Draw the ring that closes the gap between a hot block and the case. Datum: block axis, z from the bench, front at -y.

The block is 100 mm across, z 51 to 68; keep 0.5 to 1.5 mm of air round it. Below it, a plate carries an O-ring at z 46, 102.6 mm across when free, which must seal in a 101.4 mm bore. The plate can reach 120 °C.

The case offers a seat at z 57.5 with a 106.6 mm bore, a dam (126.6 outside, 1.5 thick, up to z 61.5, open for 21.6 mm at the front) and three 2.9 mm screws from below at radius 58 (90, 210, 330°), reaching in 7 mm. Outside the dam lies the case's shoulder, at z 55.5 on the axis and rising by 0.8° to the rear; at the back a 73 mm wide tail stands out of it, up to z 57.5. A clear lid, 131 mm across, lands at z 64, with a 23 mm wide catch at the front. Behind the catch slides a 15.8 mm wide latch, its face at y -62.4, its top leaning back to y -59.5 at z 67.5; it moves 2.5 mm to the rear. Hold down its runners, x ±5 to ±10.4, y -61.4 to -57.1 at rest, tops at z 57.4.

Spills must run outwards. 3,000 a year.

Liquid is the main worry, so deck, ledge and collar are one skin, broken only at the latch, that leads outwards over the case's dam. A skirt hangs from its inner edge and forms the wall of the block's bay. On a level top, a spill could also run into the bay. The top's inner edge therefore stands 0.3 mm higher than its outer one, at z 69.3, so that the top falls outwards by 1.7°.

PBT-GF30 is chosen because the skirt touches a seal on a plate that may reach 120 °C. The ring is injection moulded with walls of about 2 mm.

The skirt's bore is 101.4 mm at the seal and opens to 102 at the top. That gives draft, and 0.8 to 1 mm of air round the block. Its mouth flares to 103.2 mm, wider than the free O-ring, so the ring enters without being cut.

The notch at the front clears catch and latch. Its two cheeks end at z 57.5, 0.1 mm above the runners. The rear half of the collar's top falls by 0.35°, so the lid can't bind near its hinge.

CAD program (build123d, mm):

```python
"""Deck. Collar, ledge and deck are one skin, which sheds what runs down the lid; the skirt is the wall of the block's bay."""

import math
from build123d import *

FLANGE_Z = 57.5
COLLAR_Z = 64
COLLAR_R = 65.5
COLLAR_RELIEF = 0.35  # degrees that the collar's rear half falls, so that the lid can't bind by the hinge
SEAM = Plane(Location((0, 0, 55.5), (0.8, 0, 0)))  # where the deck's collar comes down on the shoulder
SEAM_GAP = 0.2
DAM_R = 63.3
TAIL_W = 78.5
TAIL_DRAFT = 3
PILOT = 2.3
HINGE_Y = 71
CATCH_W = 23
LATCH_AT = Vector(0, -62.4, 55.6)
LATCH_W = 15.8
RUNNER_X = (5, 10.4)
DECK_Z, DECK_BORE, DECK_R, DECK_WALL = 69, 51, 62.5, 2
DECK_FALL = 0.3  # from the top's inner edge to its outer one, so that spills run outwards and not into the bay
SKIRT_Z, SEAL_BORE, SEAL_LEAD = 41, 50.7, 2.5
DECK_SCREWS = [(58 * math.cos(a), 58 * math.sin(a)) for a in map(math.radians, (90, 210, 330))]
UP = (Align.CENTER, Align.CENTER, Align.MIN)


def level(z):
    return Plane.XY.offset(z)


def turned(*profile):
    """A body of revolution about z from points (r, z)."""
    with BuildPart() as body:
        with BuildSketch(Plane.XZ):
            Polygon(*profile, align=None)
        revolve(axis=Axis.Z)
    return body.part


def drafted(plane, width, length, height, radius=0, draft=1):
    """A block that narrows as it rises from the plane."""
    with BuildPart() as block:
        with BuildSketch(plane):
            RectangleRounded(width, length, radius) if radius else Rectangle(width, length)
        extrude(amount=height, taper=draft)
    return block.part


def latch_notch():
    """Room for the latch, and in the collar for the lid's catch."""
    with BuildPart() as notch:
        add(drafted(Plane((0, LATCH_AT.Y, 53)), LATCH_W + 0.1, 10, 20, draft=-3))
        add(drafted(Plane((0, LATCH_AT.Y - 4.6, 53)), CATCH_W - 0.4, 10, 20, draft=-3))
    return notch.part


def over_tail():
    return drafted(Plane((0, HINGE_Y, 50)), TAIL_W - 4.2, 50, FLANGE_Z + SEAM_GAP - 50, draft=TAIL_DRAFT)


under, ledge, skirt = DECK_Z - DECK_WALL, COLLAR_Z - DECK_WALL, DECK_BORE + DECK_WALL
with BuildPart() as channel:
    add(turned((skirt - 0.3, SKIRT_Z), (DAM_R + 0.45, SKIRT_Z), (DAM_R + 0.25, ledge), (DECK_R - 1.8, ledge), (DECK_R - 1.9, COLLAR_Z), (DECK_R - 3, under), (skirt, under)))
    with Locations(level(FLANGE_Z)), Locations(DECK_SCREWS):
        Cone(3.1, 3.3, 12, align=UP, mode=Mode.SUBTRACT)
    for side in (-1, 1):  # cheeks of the notch, which hold the latch's runners down
        add(drafted(Plane((side * (RUNNER_X[1] - 1.4), LATCH_AT.Y, FLANGE_Z)), 2.6, 15, 12, draft=-0.6), mode=Mode.SUBTRACT)
with BuildPart() as deck:
    add(turned((DECK_R - 1, 53), (COLLAR_R + 0.2, 53), (COLLAR_R, COLLAR_Z), (DECK_R - 1, COLLAR_Z)))
    split(bisect_by=SEAM.offset(SEAM_GAP))
    split(bisect_by=Plane(Location((0, 0, COLLAR_Z), (-COLLAR_RELIEF, 0, 0))), keep=Keep.BOTTOM)
    add(over_tail(), mode=Mode.SUBTRACT)
    with BuildSketch(Plane.XZ) as section:
        Polygon((SEAL_BORE, SKIRT_Z + SEAL_LEAD), (SEAL_BORE + 0.9, SKIRT_Z), (DECK_R, SKIRT_Z), (DECK_R + 0.6, ledge), (DECK_R - 1.5, DECK_Z), (DECK_BORE, DECK_Z + DECK_FALL), align=None)
        outer, inner = section.vertices().sort_by(Axis.Y)[-2:]
        fillet(outer, 2.5)
        fillet(section.vertices().sort_by_distance(inner)[0], 0.5)
    revolve(axis=Axis.Z)
    add([channel.part, latch_notch()], mode=Mode.SUBTRACT)
    with Locations(level(FLANGE_Z)), Locations(DECK_SCREWS):
        Cone(PILOT / 2 + 0.05, PILOT / 2 - 0.05, 9, align=UP, mode=Mode.SUBTRACT)

result = deck.part
```
